A robot cleaner steers by letting its driven axle swivel freely under the front. This part holds the axle and turns about an upright 3 mm spindle. Heights are from the floor.

- Axle: 3 mm steel at height 12, crossing the spindle's line. The wheels' inner faces are 12 mm to each side.
- A cap closes the part from below at height 12; its two 2.2 mm screws come up 12.3 mm before and behind the spindle. They are 6.5 mm long, with their heads seated at 9.8. Round each, the cap has a socket 4.6 mm across and 0.8 mm deep for the end of a boss.
- A bevel gear on the spindle, radius 6.9, has a hub 5.5 mm across that ends at 20.3 and keeps the part from dropping.
- It drives a bevel pinion on the axle, radius 5.4, whose hub ends 8.6 mm to one side of the spindle's line. Their teeth meet about 4.2 mm above the axle's centre.
- The well has a radius of 26 and a flat roof at 25. A 6.4 mm pocket round the spindle goes up to 26.7.
- It carries 2.3 N up to the roof. The wheels push with up to 1 N at floor level, and it must not tip.
- It must turn easily, without end.

Tipping decides the shape. The push acts always along the wheels' path, so the part bears on two pads, one before and one behind the spindle, with their outer edges at 24.5 mm radius. Pads at the sides could stand only 11.75 mm out.

The gear's push on the axle sets that radius. A push of 1 N, at the wheels' 12 mm radius, takes 12 N mm on the axle, so the gear presses the pinion forward with 12 / 4.2 = 2.86 N, and down with 2.86 x tan 20° x 0.8 = 0.83 N. The axle then pushes the part with 3.86 N, 8.7 mm below the bore's lower edge, where the spindle holds it: 34 N mm. The pads keep 2.3 - 0.83 = 1.47 N and hold 1.47 x 24.5 = 36 N mm, so the part stays flat up to just over 1 N. Pads above the box's end walls, at 16.2 mm radius, would hold only 24 N mm: from about 0.8 N one of them would leave the well's roof, and the part would lean by about 0.6 degrees, until its roof came down on the gear's hub. The part's roof therefore reaches out past the box before and behind, to a radius of 25, which still clears the well.

So far out, the pads drag more on the swivel: with grease, at a friction of about 0.1, 1.47 x 0.1 x 24 = 3.5 N mm. The gear turns the part with 2.86 N at 5.6 mm from the spindle's line, 16 N mm, so it still turns easily.

The body is an open-bottomed box, 23.5 mm wide to pass between the wheels, with 1.5 mm walls and its roof at 22. A neck 5.8 mm across rises into the pocket and makes the spindle's bore 6 mm long. The bevel gear's hub runs 0.2 mm under the roof.

The mould parts at the roof's underside, so the walls and the half-round seats draw freely downward, and the roof's overhang needs no slides; ribs lengthen the seats to 2.9 mm. Two bosses inside take the cap's screws. Acetal slides on steel and on the well's roof with little friction, and needs no bushes.

The model, in build123d:

```python
"""Carrier. It carries 2.3 N on two greased pads, before and behind the spindle. They hold it flat up to a push of just over 1 N; it swivels at 1 N."""

from math import radians, tan
from build123d import *

THIN = 1.5                  # inner mouldings
DRAFT = 1
SMALL_L = 6.5
SMALL_PILOT = 1.7
SMALL_BOSS = 4.4
JOURNAL = 0.1
WELL_ROOF = 25
TYRE_D = 24
AXLE_Z = TYRE_D / 2
AXLE_D = 3
CARRIER_W, CARRIER_R, CARRIER_TOP = 23.5, 17, 22
ROOF_R = 25                 # the roof reaches past the box, to carry the pads
THRUST_R, THRUST_W, NECK_D, NECK_TOP, SEAT_L = 24.5, 19, 5.8, 26.5, 3  # the carrier's thrust pads, neck and axle seats
CAP_SCREWS, CAP_SEAT = [(0, -12.3), (0, 12.3)], 9.8
SPINDLE_D = 3
CUT, KEEP = Mode.SUBTRACT, Mode.INTERSECT


def discs(d, *places):
    with BuildSketch() as s:
        with Locations(*(places or [(0, 0)])):
            Circle(d / 2)
    return s.sketch


def pads(w, h, r, *places, angle=0):
    with BuildSketch() as s:
        with Locations(*(places or [(0, 0)])):
            RectangleRounded(w, h, r, rotation=angle) if r else Rectangle(w, h, rotation=angle)
    return s.sketch


def outline(*points):
    """A polygon; a third number rounds that corner."""
    corners = [p[:2] for p in points]
    if sum(a[0] * b[1] - a[1] * b[0] for a, b in zip(corners, corners[1:] + corners[:1])) < 0:
        corners.reverse()
    with BuildSketch() as s:
        Polygon(*corners, align=None)
        for p in points:
            if len(p) == 3:
                fillet(s.vertices().sort_by_distance((*p[:2], 0))[0], p[2])
    return s.sketch


def drafted(shape, start, end, draft=DRAFT, plane=Plane.XY):
    """The outline extruded from start to end, narrowing by the draft."""
    solids = []
    for face in shape.faces():
        face, way = face if face.normal_at().Z > 0 else -face, (0, 0, abs(end - start))
        solid = Solid.extrude_taper(face, way, draft) if draft else Solid.extrude(face, way)
        solids.append(plane.offset(start) * (solid if end > start else solid.mirror(Plane.XY)))
    return solids


def straight(shape, start, end, plane=Plane.XY):
    return drafted(shape, start, end, 0, plane)


def turned(points, *places):
    """A profile of (radius, z) revolved about each place."""
    solid = Solid.revolve((Plane.XZ * outline(*points)).face(), 360, Axis.Z)
    return [Pos(*place) * solid for place in places or [(0, 0)]]


def bore(d, z0, z1, *places, lead=0.3):
    """A through hole with a lead-in at both ends."""
    r = d / 2
    return turned([(0, z0), (r + lead, z0), (r, z0 + lead), (r, z1 - lead), (r + lead, z1), (0, z1)], *places)


def pilot(d, mouth, end, *places):
    """A blind hole with a lead-in."""
    return turned([(0, mouth), (d / 2 + 0.3, mouth), (d / 2, mouth + (0.3 if end > mouth else -0.3)), (d / 2, end), (0, end)], *places)


def boss(d, root, tip, *places):
    """A round boss, d across at its tip."""
    return turned([(0, root), (d / 2 + abs(tip - root) * tan(radians(0.6)), root), (d / 2, tip), (0, tip)], *places)


def carrier_plan(shrink, r=CARRIER_R):
    with BuildSketch() as s:
        Circle(r - shrink)
        Rectangle(CARRIER_W - 2 * shrink, 2 * r + 1, mode=KEEP)
        fillet(s.vertices(), 3 - shrink)
    return s.sketch


def axle_seat():
    return straight(discs(AXLE_D + JOURNAL, (0, AXLE_Z)), -3 * CARRIER_W, 3 * CARRIER_W, Plane.YZ)


def seat_ribs(root):
    """They lengthen the axle's two seats inward from the side walls."""
    places = [(s * (CARRIER_W - SEAT_L - 0.7) / 2, 0) for s in (-1, 1)]
    return drafted(pads(SEAT_L - 0.7, AXLE_D + 2.6, 0, *places), AXLE_Z, root, -0.6)


with BuildPart() as p:
    # the roof, and the box under it, which draws downward
    add(drafted(carrier_plan(0, ROOF_R), CARRIER_TOP - THIN, CARRIER_TOP))
    add(drafted(carrier_plan(0), CARRIER_TOP - THIN, AXLE_Z, 0.6))
    add(drafted(carrier_plan(THIN), AXLE_Z, CARRIER_TOP - THIN), mode=CUT)
    add(boss(NECK_D, CARRIER_TOP - 0.5, NECK_TOP) + seat_ribs(CARRIER_TOP - 1))
    ring = turned([(THRUST_R - 1.4, CARRIER_TOP), (THRUST_R + 0.2, CARRIER_TOP), (THRUST_R, WELL_ROOF), (THRUST_R - 1.2, WELL_ROOF)])[0]
    add(ring.intersect(drafted(pads(THRUST_W, 4 * THRUST_R, 0), CARRIER_TOP, WELL_ROOF, 5)[0]).solids())
    add(boss(SMALL_BOSS, CARRIER_TOP - 1, AXLE_Z - 0.8, *CAP_SCREWS))
    add(drafted(pads(2.4, 3, 0, *[(x, y * 1.2) for x, y in CAP_SCREWS]), CARRIER_TOP - 1, AXLE_Z + 0.5))
    add(bore(SPINDLE_D + JOURNAL, CARRIER_TOP - THIN, NECK_TOP, lead=0.2) + pilot(SMALL_PILOT, AXLE_Z - 0.8, CAP_SEAT + SMALL_L + 1.5, *CAP_SCREWS), mode=CUT)
    add(axle_seat(), mode=CUT)

result = p.part
```
